The idler is the free wheel at the front end of a model excavator's track. The chain turns round on it, and it must keep the chain in line. Datum: its axis and the track's centre plane.
- Chain: 18 mm pitch. Two rails run on the wheel, 3.5 mm above the pin line, 7 mm apart inside and 14.8 mm over all. Between them, at each pin, lies a bush of 4.5 mm diameter.
- The pins should run on a circle of about 61 mm, as on the sprocket.
- Two bearings 5 x 11 x 5 on a 5 mm axle, their outer faces 8 mm from the centre plane, with a 6.8 mm sleeve between their inner rings.
- A fork holds the axle. Its arms' inner faces are 10 mm to either side, and its cross-piece is 28.3 mm behind the axis.
- Load: 521 N when a stone jams the chain.
- Soil and sand; 600 a year.

Pins on a 61 mm circle put the middle of each link 29.1 mm from the axis. Less the rails' 3.5 mm, that gives a tread of about 51 mm diameter. The wheel is 16 mm wide, so both rails lie fully on it and each fork arm stays 2 mm away.

A ridge in the middle guides the chain. It is 6.4 mm wide at its foot, between rails 7 mm apart, and narrows to 5.2 mm so that it finds its way in. At 55 mm diameter it stands 2 mm high. It clears the bushes by about 0.6 mm and the fork's cross-piece by 0.8 mm.

The piece is round and needs true bearing seats, so it is turned from free-cutting steel. Each seat is bored from its own side for a light press fit, against a land that keeps the bearings 6 mm apart. Both faces are then recessed on the mill to a 3 mm web. That takes out weight and leaves a 3 mm rim and 2.5 mm of wall round the bearings.

The model, in build123d:

```python
"""Idler."""

from functools import cache
from build123d import *

LEAD_IN = 0.3  # chamfer at the mouths of the bearing seats
IDLER_D, IDLER_HALF, IDLER_RIDGE_D, IDLER_RIDGE_HALF = 51, 8, 55, 3
IDLER_RECESS, IDLER_WEB_HALF = (16, 45), 1.5
IDLER_BEARING = (5, 11, 5)  # 685
BEARING_PRESS = 0.01


def outline(*corners):
    """A polygon; a corner (x, y, radius) is rounded."""
    with BuildSketch() as sketch:
        with BuildLine():
            Polyline([c[:2] for c in corners], close=True)
        make_face()
        for x, y, radius in (c for c in corners if len(c) == 3):
            fillet(sketch.vertices().sort_by_distance((x, y, 0))[0], radius)
    face = sketch.face()
    return face if face.normal_at().Z > 0 else -face


def turned(*corners):
    """The half section (radius, z) of a turned piece."""
    return Plane.XZ * outline(*corners)


IDLER_LAND = IDLER_HALF - IDLER_BEARING[2]


def idler_section():
    seat = (IDLER_BEARING[1] - BEARING_PRESS) / 2
    half = [(seat - 1, IDLER_LAND), (seat, IDLER_LAND), (seat, IDLER_HALF - LEAD_IN), (seat + LEAD_IN, IDLER_HALF), (IDLER_D / 2 - 0.4, IDLER_HALF), (IDLER_D / 2, IDLER_HALF - 0.4),
            (IDLER_D / 2, IDLER_RIDGE_HALF + 0.2), (IDLER_RIDGE_D / 2, IDLER_RIDGE_HALF - 0.4)]
    return half + [(r, -z) for r, z in reversed(half)]


@cache
def make_idler():
    with BuildPart() as part:
        revolve(turned(*idler_section()))
        with BuildSketch(Plane.XY.offset(IDLER_WEB_HALF), Plane.XY.offset(-IDLER_HALF)):
            Circle(IDLER_RECESS[1] / 2)
            Circle(IDLER_RECESS[0] / 2, mode=Mode.SUBTRACT)
        extrude(amount=IDLER_HALF - IDLER_WEB_HALF, mode=Mode.SUBTRACT)
    return part.part


result = make_idler()
```
